- Job: carries two clamped thyristor stacks and leads 1,300 W from them into a heat sink.
- Datum: centre of the top face, x along the length.
- Heat sink below: greased flat face, outline 124 x 60 mm, M6 screws at 112 x 48 mm.
- Stacks at x = ±25 mm: each stands on a ceramic disc 47 mm across, pressed down with 11.7 kN. The strap above is live; from the disc's rim inwards, at least 4 mm of its underside must stay clear of the metal.
- Round each stack, four M4 screws at ±19 x ±21 mm reach 6.15 mm below the top face and pull up 2.9 kN each, 4.5 kN when tightened.
- The housing has two plastic collars under the discs' rims, 38.4 mm inside, 49.5 mm outside, reaching 1.4 mm below the top face. A 5 x 15 mm bridge joins them at x = 0.
- 20,000 a year.

Heat decides the material: copper, sawn from bar, milled, and nickel plated against tarnish.

It is 9.5 mm thick because of the screws. Their threads are 7.5 mm deep and the holes 8.6, with flat ends, which leaves 0.9 mm, so none of these holes breaks the greased underside. An ordinary 3.3 mm drill taken to 8.6 at full width would break it, as its 118° point adds 1 mm and comes to 9.6. So the drill stops with its tip at 8.6, and a flat-ended cutter squares the bottom. At 4.5 kN the threads see about 4,500 / (π x 4 x 6.15 x 0.8) = 73 MPa. That is bearable in copper if they are tightened once.

A groove 1.6 mm deep leaves a seat 38 mm across for each stack. The ceramic overhangs it by 4.5 mm, and the housing's collar lies in the groove with 0.2 mm to spare below. The grooves are 50.2 mm outside and just meet in the middle, where a 5 mm slot makes room for the bridge.

The top face is lapped, since the ceramics must lie flat. The M6 holes are 6.5 mm.

The model, in FreeCAD:

```python
"""Baseplate. Here z = 0 is the underside; the brief's datum, the top face, is at z = 9.5."""

import FreeCAD as App
import Part
from FreeCAD import Vector

BASE_L, BASE_W, BASE_T = 124, 60, 9.5
BASE_CORNER, BASE_EDGE = 1, 0.4
FIX_X, FIX_Y, FIX_D = 112, 48, 6.5
ISLAND_D, MOAT_D, MOAT_H = 38, 50.2, 1.6  # a groove round each stack's seat
CHANNEL_W, CHANNEL_L = 5, 15  # where the two grooves meet
STACK_X = 25
SCREW_X = 19
SCREW_Y = 21
SCREW_D = 4
TAP_DRILL, TAP_DEPTH, DRILL_DEPTH = 3.3, 7.5, 8.6
STACKS = [(-STACK_X, 0), (STACK_X, 0)]
SCREWS = [(x + i * SCREW_X, j * SCREW_Y) for x, _ in STACKS for i, j in ((-1, -1), (-1, 1), (1, 1), (1, -1))]

base = Part.makeBox(BASE_L, BASE_W, BASE_T, Vector(-BASE_L / 2, -BASE_W / 2, 0))
base = base.makeFillet(BASE_CORNER, [e for e in base.Edges if e.BoundBox.ZLength > BASE_T / 2])
base = base.makeChamfer(BASE_EDGE, [e for e in base.Edges if e.BoundBox.ZLength < BASE_T / 2])

holes = []
for x in (-FIX_X / 2, FIX_X / 2):
    for y in (-FIX_Y / 2, FIX_Y / 2):
        holes.append(Part.makeCylinder(FIX_D / 2, BASE_T, Vector(x, y, 0)))
        holes.append(Part.makeCone(FIX_D / 2, FIX_D / 2 + BASE_EDGE, BASE_EDGE, Vector(x, y, BASE_T - BASE_EDGE)))
for x, y in SCREWS:  # blind M4 threads
    holes.append(Part.makeCylinder(TAP_DRILL / 2, DRILL_DEPTH, Vector(x, y, BASE_T - DRILL_DEPTH)))
    holes.append(Part.makeCylinder(SCREW_D / 2, TAP_DEPTH, Vector(x, y, BASE_T - TAP_DEPTH)))
base = base.cut(holes)

# grooves for the housing's collars
floor = BASE_T - MOAT_H
moats = [Part.makeCylinder(MOAT_D / 2, MOAT_H, Vector(x, y, floor)) for x, y in STACKS]
islands = [Part.makeCylinder(ISLAND_D / 2, MOAT_H, Vector(x, y, floor)) for x, y in STACKS]
r, h = CHANNEL_W / 2, CHANNEL_L / 2
channel = Part.Wire([
    Part.LineSegment(Vector(r, -h, floor), Vector(r, h, floor)).toShape(),
    Part.Arc(Vector(r, h, floor), Vector(0, h + r, floor), Vector(-r, h, floor)).toShape(),
    Part.LineSegment(Vector(-r, h, floor), Vector(-r, -h, floor)).toShape(),
    Part.Arc(Vector(-r, -h, floor), Vector(0, -h - r, floor), Vector(r, -h, floor)).toShape(),
])
channel = Part.Face(channel).extrude(Vector(0, 0, MOAT_H))
grooves = channel.multiFuse(moats).removeSplitter().cut(islands)

result = base.cut(grooves).removeSplitter()
Part.show(result)
```
